At each end of its stroke a small air piston lands on a flat metal stop, up to three times a second, and needs a cushion glued to its face: two per unit, 3,000 a year. Each face has a round pilot 9.5 mm across and 0.4 mm high to centre the cushion; on one face a bevel ends the flat at 12.3 mm diameter, and a brittle magnet ring, flush with the flat, begins at 13 mm and must not be pressed. A landing brings an estimated 0.1 J, a knock and the air pressure together can press with a steady 600 N, and the air is greasy, at -10 to 60 °C. The piston's length will be cut to suit the cushion.

Grease rules out natural rubber, so this is nitrile, at 85 Shore A. A flat ring needs no mould. One stroke of a steel-rule die cuts hole and outline from sheet.

The hole is 9.5 mm, to fit the pilot. The outside is 13 mm, the most that keeps off a flush magnet while the ring is unloaded. That gives 62 mm² of rubber, and the steady 600 N presses it with 9.7 MPa. On the magnet's side only 48 mm² has flat metal behind it, which makes 12.5 MPa.

Thickness decides how gently it stops. The pilot takes up 0.4 mm, so a 0.5 mm sheet could give only 0.1 mm, and stopping 0.1 J in that distance takes 1 kN on average. A 1 mm sheet can give 0.6 mm before the pilot strikes. About 0.35 mm should be used, which a test must confirm.

Squeezed so far, the ring spreads to as much as 14.5 mm, since rubber keeps its volume, and it then presses on the magnet. Over a flush magnet it misses that need. A smaller ring is no cure: to end at 13 mm after the same squeeze, it could be only 11.9 mm across, and its 40 mm² of rubber would take 15 MPa and be squeezed further. The piston's designer is therefore asked to draw the magnet's seat 0.5 mm deeper before pistons are made, so that the magnet lies 0.5 mm below the flat. The gap over it is then still 1.15 mm at full squeeze, more than the sheet's thickness. Only 0.8 mm of metal parts the seat from the piston seal's groove, so that groove and the guide ring's behind it must move back 0.5 mm too. At the rear stop, at least 1.6 mm of the 2.4 mm wide guide ring then still runs in the full bore.

The part in build123d (millimetres):

```python
"""Bumper."""

from build123d import *

BUMPER_D, BUMPER_BORE, BUMPER_T = 13, 9.5, 1  # 85 Shore A, one for each end of the stroke

with BuildPart() as bumper:
    with BuildSketch():
        Circle(BUMPER_D / 2)
        Circle(BUMPER_BORE / 2, mode=Mode.SUBTRACT)
    extrude(amount=BUMPER_T)

result = bumper.part
```
